The open outer end of a drone's arm tube has to be closed against dirt, since motor leads run inside. The tube is aluminium, 25 mm outside and 23 mm inside. A 2 mm dowel sticks into its bore, centred 12 mm from the end, so nothing may reach deeper than 11 mm. When the folded aircraft is set down, this end is the first thing to touch the ground or the case. The closure sits at the tip of the arm, where every gram slows the aircraft's response, and it stays in for good. We need 400 a year.

Because this end takes the knocks, I make the plug of 6061 and give it a rim 1 mm thick and 25 mm across, flush with the tube, so the thin tube edge is covered.

The body is 22.8 mm in diameter, which leaves 0.1 mm all round for adhesive. It goes 10 mm in: a long bond, yet 1 mm short of the dowel. A 0.6 mm chamfer at the inner end helps it start without scraping the adhesive off.

A solid plug would weigh about 12 g. Boring it out to 20 mm from the outside leaves a 1.4 mm wall and a 1.5 mm floor that still closes the tube, and brings it to about 4 g. Everything is round, so it is turned from bar, then anodised black.

CAD program (CadQuery, mm):

```python
"""Tube plug."""

import cadquery as cq

TUBE_D = 25
TUBE_WALL = 1
PLUG_L, PLUG_RIM, PLUG_WALL, PLUG_BORE = 10, 1, 1.5, 20
PLUG_D = TUBE_D - 2 * TUBE_WALL - 0.2

r = PLUG_D / 2

result = (
    cq.Workplane("XZ")
    .polyline([(0, -PLUG_L), (r - 0.6, -PLUG_L), (r, 0.6 - PLUG_L), (r, 0), (TUBE_D / 2, 0), (TUBE_D / 2, PLUG_RIM),
               (PLUG_BORE / 2, PLUG_RIM), (PLUG_BORE / 2, PLUG_WALL - PLUG_L), (0, PLUG_WALL - PLUG_L)])
    .close()
    .revolve(360, (0, 0, 0), (0, 1, 0))
)
```
